This is the front wall of a welded tug body, 1,030 mm wide. Heights (z) are from the floor, x from the middle. 60 a year, indoors.

- Side plates, 20 thick, butt on its back at x ±495 to ±515, from z 25 to 850.
- A deck at z 505 to 525 meets its back and brings up to 20 kN of wheel load.
- The steered drive head needs an opening 490 wide, up to z 440. Two rubber buffers, 36 across, stand through the same opening at x ±232, z 385.
- Two scanners behind it, at x ±365, look forward 80 above the floor. Their brackets have holes at x ±330 and ±400, z 205.
- Fitters reach the controls behind it, x -430 to 250, z 535 to 935.
- The removable front cover has holes at x ±113 and ±237, z 1,007, and x ±492, z 912. It takes along a cable gland at x 287, z 1,025, whose nut is 50 across flats.
- The roof's underside is at z 1,097 to x ±363, then slopes down at 21.5 degrees. Its side skirts, 3 thick, hang at x ±512 to ±515 down to z 996.5. M6 screws hold it at x -440, -150, 150, 300 and 440. Its right part is the battery hatch, which a 6 mm pin at x 275 locates.
- The battery keeper, a bar 20 wide, lies in the wall's top at x 332 to 352, on a seat at z 1,067, with an M8 screw at x 342.
- The front band is screwed up into the top of the drive head's opening, with M6 at x ±165.

The wall is a frame round two large openings, so it is laser cut from one 20 mm S355 plate and then drilled and tapped.

The drive head's opening is 504 wide, which leaves 2 beside each buffer, and ends at z 448. Below z 173 it widens to leave only two feet of 41 mm, which frees the scanners' view. The service window is 910 by 440 with 25 mm corners. Its lower edge lies at z 535, 10 above the deck, which leaves room for the weld.

Between both openings stays a lintel 87 deep. The wall's feet stand on nothing, so the side plates hold it, 1,010 apart between their middles. If the lintel took all 20 kN in the middle of that span, the stress would be 20,000 × 1,010 / 4 / (20 × 87² / 6) = 200 MPa, below the 345 MPa at which S355 of this thickness yields.

A slot 62 wide runs up from the window, so the gland, 58 over its nut's corners, comes away with the cover. Cover and brackets screw into blind M6 threads. The top edge follows the roof and carries its screws. The outline, the window and the slot are broken by 0.3 by hand, on both faces. If only the outline were, the window and the slot would stay sharp from the laser, though hands and leads pass there.

The model, in CadQuery:

```python
"""Front wall."""

import math
import cadquery as cq

UP = (0, 0, 1)
DOWN = (0, 0, -1)
BACK = (0, 1, 0)
FRONT = (0, -1, 0)
SIDES = (1, -1)
PITCH = {6: 1, 8: 1.25}


def pair_of(u, centre=(0, 0)):
    return [(centre[0] + s * u, centre[1]) for s in SIDES]


def at_y(y, points):
    return [(u, y, v) for u, v in points]


def at_z(z, points):
    return [(u, v, z) for u, v in points]


HALF_WIDTH, TOP = 515, 1100
SHOULDER, ROOF_HALF = 1040, 363
SLOPE = math.degrees(math.atan2(TOP - SHOULDER, HALF_WIDTH - ROOF_HALF))
WALL = 20
SKIN = 3
EDGE_BREAK = 0.3  # outline, window and slot are broken on both faces with a hand beveller, before welding and coating
SILL = 25
WALL_STEP = 995
OPENING_HALF, OPENING_TOP, NOTCH_TOP, FOOT = 252, 448, 173, 41
WINDOW_HALF, WINDOW_Z = 455, (535, 975)  # service window behind the front panel
SCANNER_AT = (365, 68)
SCANNER_HANGERS = pair_of(35, (0, 205))
TRAY_TRAVEL = 322
KEEPER_X, KEEPER_Z = TRAY_TRAVEL + WALL / 2, 1067  # the battery keeper's seat
PANEL_SCREWS = pair_of(113, (0, 1007)) + pair_of(237, (0, 1007)) + pair_of(492, (0, 912))
GLAND_AT = (287, 1025)
BAND_TAB_SCREWS = pair_of(165, (0, WALL / 2))
ROOF_SCREWS = {"cover": (-440, -150, 150), "hatch": (300, 440)}
HATCH_PINS = [(275, WALL / 2)]  # flush studs that keep the unscrewed hatch in its place


def on_roof(x, y, under=0):
    """A point of the top cover's face, or so far under it, and the face's normal."""
    lean = math.radians(math.copysign(SLOPE, x)) if abs(x) > ROOF_HALF else 0
    normal = cq.Vector(math.sin(lean), 0, math.cos(lean))
    z = TOP - max(abs(x) - ROOF_HALF, 0) * math.tan(math.radians(SLOPE))
    return cq.Vector(x, y, z) - normal * under, normal


def roof_holes(points, d, depth, kind, under=0):
    return [([p.toTuple()], (n * -1).toTuple(), d, depth, kind) for p, n in (on_roof(x, y, under) for x, y in points)]


# Like holes: points, direction, diameter, depth and kind, which is stopped (plain and blind) or blind (tapped)
WALL_EDGE = roof_holes([(x, WALL / 2) for xs in ROOF_SCREWS.values() for x in xs], 6, 12, "blind", SKIN) + roof_holes(HATCH_PINS, 7, 16, "stopped", SKIN)
WALL_EDGE += [([(KEEPER_X + WALL / 2, WALL / 2, KEEPER_Z)], DOWN, 8, 16, "blind")]
HANGERS = [(u + s * SCANNER_AT[0], v) for s in SIDES for u, v in SCANNER_HANGERS]
FRONT_WALL_HOLES = [
    (at_y(0, PANEL_SCREWS), BACK, 6, 12, "blind"),
    (at_y(WALL, HANGERS), FRONT, 6, 12, "blind"),
    (at_z(OPENING_TOP, BAND_TAB_SCREWS), UP, 6, 12, "blind"), *WALL_EDGE]


def both_sides(half):
    return half + [(-u, v) for u, v in reversed(half)]


def core_of(d, depth):
    """Diameter and full depth of the drill that goes before a blind tap."""
    pitch = PITCH[d]
    return round(d - pitch + 0.01, 1), depth + 2.5 * pitch


def drill(body, *sets):
    for at, along, d, depth, kind in sets:
        r = d / 2
        if kind == "blind":
            core, deep = core_of(d, depth)
            side = [(r, 0), (r, depth), (core / 2, depth), (core / 2, deep), (0, deep + 0.3 * core)]
        else:
            side = [(r, 0), (r, depth), (0, depth + 0.3 * d)]
        cutter = cq.Workplane("XZ").polyline([(0, 0), *side]).close().revolve(360, (0, 0), (0, 1)).val()
        for p in at:
            place = cq.Plane(origin=p, normal=along).location
            body = body.cut(cq.Workplane(obj=cutter.moved(place)))
    return body


def wall_crown():
    """The right half of a wall's top, which carries the top cover."""
    lean, x = math.radians(SLOPE), HALF_WIDTH - SKIN - 0.5
    shoulder = SHOULDER + (HALF_WIDTH - x) * math.tan(lean) - SKIN / math.cos(lean)
    return [(HALF_WIDTH, WALL_STEP, 1), (x, WALL_STEP, 0), (x, shoulder, 8), (ROOF_HALF - SKIN * math.tan(lean / 2), TOP - SKIN, 8)]


def make_front_wall():
    notch = HALF_WIDTH - FOOT
    # (x, z, radius) of the right half's corners
    corners = [(OPENING_HALF, OPENING_TOP, 0), (OPENING_HALF, NOTCH_TOP, 12), (notch, NOTCH_TOP, 5), (notch, SILL, 6), (HALF_WIDTH, SILL, 6), *wall_crown()]
    wall = cq.Workplane("XZ").polyline(both_sides([(u, v) for u, v, _ in corners])).close().extrude(-WALL)
    for u, v, radius in corners:
        if radius:
            wall = (
                wall.edges("|Y")
                .filter(lambda e: abs(abs(e.Center().x) - u) < 0.01 and abs(e.Center().z - v) < 0.01)
                .fillet(radius)
            )

    window = (
        cq.Workplane("XZ")
        .center(0, sum(WINDOW_Z) / 2)
        .rect(2 * WINDOW_HALF, WINDOW_Z[1] - WINDOW_Z[0])
        .extrude(-WALL)
        .edges("|Y")
        .fillet(25)
    )
    # open to the window: gland and leads come off with the panel
    slot = cq.Workplane("XZ").center(GLAND_AT[0], GLAND_AT[1] - 39).slot2D(140, 62, 90).extrude(-WALL)
    # under the hatch
    keeper_notch = (
        cq.Workplane("XY")
        .box(WALL + 1, WALL, TOP - KEEPER_Z, centered=False)
        .translate((KEEPER_X - 0.5, 0, KEEPER_Z))
    )
    wall = wall.cut(window).cut(slot).cut(keeper_notch)

    wall = wall.faces("|Y").edges().chamfer(EDGE_BREAK)  # window and slot too, which hands and leads pass
    return drill(wall, *FRONT_WALL_HOLES)


result = make_front_wall()
```
